The drawer of a microplate reader runs on one profile rail. This part joins the rail's carriage, the plate carrier and the drive belt. Datum: rail centre line, top of carriage, middle of its length; seen from the front.

- Carriage: 32 wide, 42.1 mm long; M3 threads 25 mm apart across, 20 along.
- Carrier: underside 12 mm up, right edge 20.5 mm left; M4 screws 25.5 mm left, 30 apart.
- GT2 belt, 6 wide, 1.4 mm thick, centred 38.5 mm right: the upper run, teeth down, is gripped under a flat plate 18 mm up, held by M3 screws 31 mm right, 14 apart. The lower run passes up to 6.2 mm high.
- Stop blocks 324 mm apart must leave 280 mm of travel.
- An M4 transport screw rises 22 mm right, to 6 mm up.
- A read head stands 32.4 mm left.
- A home sensor stands 44 mm right, 12.8 to 24.8 mm up.
- Loads: belt 41 N; 20 N down on the carrier's front edge, 211 mm ahead and up to 131 mm left.
- 1,000 a year.

Three neighbours have to keep their places relative to each other, so I mill all their seats into one block of aluminium 6061-T6.

The carriage lies under an 8.5 mm plate, against a 2 mm shoulder. The carrier rests on a ledge 10 mm wide, against a 3 mm shoulder that sets it parallel to the rail. With 20 N on the carrier's far front corner, the plate bends at the carriage's edge, 115 mm away: 20 x 115 / (44 x 8.5² / 6) = 4.3 MPa. The forward lever twists it with 20 x 211 / (0.29 x 44 x 8.5²) = 4.6 MPa.

The length is 44 mm. That is 1.9 mm more than the carriage, so the slider meets the stop blocks and the carriage's end caps do not.

On the right an ear reaches over the lower belt run, with 2.3 mm between them. Grooves at 2 mm pitch take the belt's teeth, so the pull does not rely on friction. Seat and grooves are 1.35 mm deep together, so the 1.4 mm belt is squeezed when its plate is screwed down. There are 23 grooves, and the outermost are cut through by the end faces. With only 21, the next tooth at each end, 22 mm from the middle, would sit half on solid metal and lift the belt there by 0.6 mm. A plain 4.5 mm hole receives the transport screw.

CAD program (CadQuery, mm):

```python
"""Slider. X runs to the right, Y to the rear, Z up; the datum on the carriage lies at X 53, Y 0, Z 49."""

import cadquery as cq


def span(size, middle=0):
    return middle - size / 2, middle + size / 2


SHEET = 2
FOOT_H = 20
FLOOR = FOOT_H + SHEET
M3 = 3.4
M4 = 4.5
M3_DEEP = 8
PORT_X = -26.5
TRAY_W = 118
TRAY_Z = 61
SLIDER_L = 44
SLIDER_X = (22.5, 87)
SLIDER_LOW = 47
SLIDER_TOP = 57.5
SHOULDER = 3
TRAY_EDGE = PORT_X + TRAY_W / 2
EAR_X = (80, 96.5)
EAR_Z = (SLIDER_TOP, 67)
CLAMP_X = 84
FLAG_X = 102
BED_TOP = FLOOR + 12
SEAT = 1
GUIDE_X = 53
GUIDE_H = 16
CARRIAGE_W = 32
GUIDE_TOP = BED_TOP - SEAT + GUIDE_H
LOCK_X = 75
BELT_PITCH, TOOTH_W, TOOTH_DEEP, TOOTH_X, BELT_SEAT = 2, 1.2, 0.6, 87.6, 66.25  # GT2
TEETH = [BELT_PITCH * k for k in range(-11, 12)]  # the outermost lie on the end faces
SLIDER_SCREWS = [(x, y) for x in span(25) for y in span(20)]
CARRIER_SCREWS, CLAMP_SCREWS = [(TRAY_EDGE - 5, y) for y in span(30)], (-7, 7)

profile = [
    # seat and shoulder of the carriage
    (SLIDER_X[0], GUIDE_TOP),
    (GUIDE_X + CARRIAGE_W / 2, GUIDE_TOP),
    (GUIDE_X + CARRIAGE_W / 2, SLIDER_LOW),
    (SLIDER_X[1], SLIDER_LOW),
    # ear and belt seat
    (SLIDER_X[1], EAR_Z[0]),
    (EAR_X[1], EAR_Z[0]),
    (EAR_X[1], BELT_SEAT),
    (TOOTH_X, BELT_SEAT),
    (TOOTH_X, EAR_Z[1]),
    (EAR_X[0], EAR_Z[1]),
    (EAR_X[0], SLIDER_TOP),
    # ledge and shoulder of the carrier
    (TRAY_EDGE + SHOULDER, SLIDER_TOP),
    (TRAY_EDGE + SHOULDER, TRAY_Z + SHOULDER),
    (TRAY_EDGE, TRAY_Z + SHOULDER),
    (TRAY_EDGE, TRAY_Z),
    (SLIDER_X[0], TRAY_Z),
]
slider = cq.Workplane("XZ").polyline(profile).close().extrude(SLIDER_L / 2, both=True)

# the belt's teeth lie in these
tooth_start = TOOTH_X + 0.2
grooves = (
    cq.Workplane("XY", origin=(0, 0, BELT_SEAT))
    .pushPoints([((tooth_start + FLAG_X) / 2, v) for v in TEETH])
    .rect(FLAG_X - tooth_start, TOOTH_W)
    .extrude(-TOOTH_DEEP)
    .edges("|Z")
    .fillet(0.5)
)
slider = slider.cut(grooves)

top = cq.Workplane("XY", origin=(0, 0, EAR_Z[1]))
slider = (
    slider.copyWorkplane(top)
    .pushPoints([(GUIDE_X + u, v) for u, v in SLIDER_SCREWS])
    .hole(M3)
    .copyWorkplane(top)
    .pushPoints(CARRIER_SCREWS)
    .hole(4)
    .copyWorkplane(top)
    .pushPoints([(LOCK_X, 0)])
    .hole(M4)
    .copyWorkplane(top)
    .pushPoints([(CLAMP_X, v) for v in CLAMP_SCREWS])
    .hole(3, M3_DEEP)
)

result = slider
```
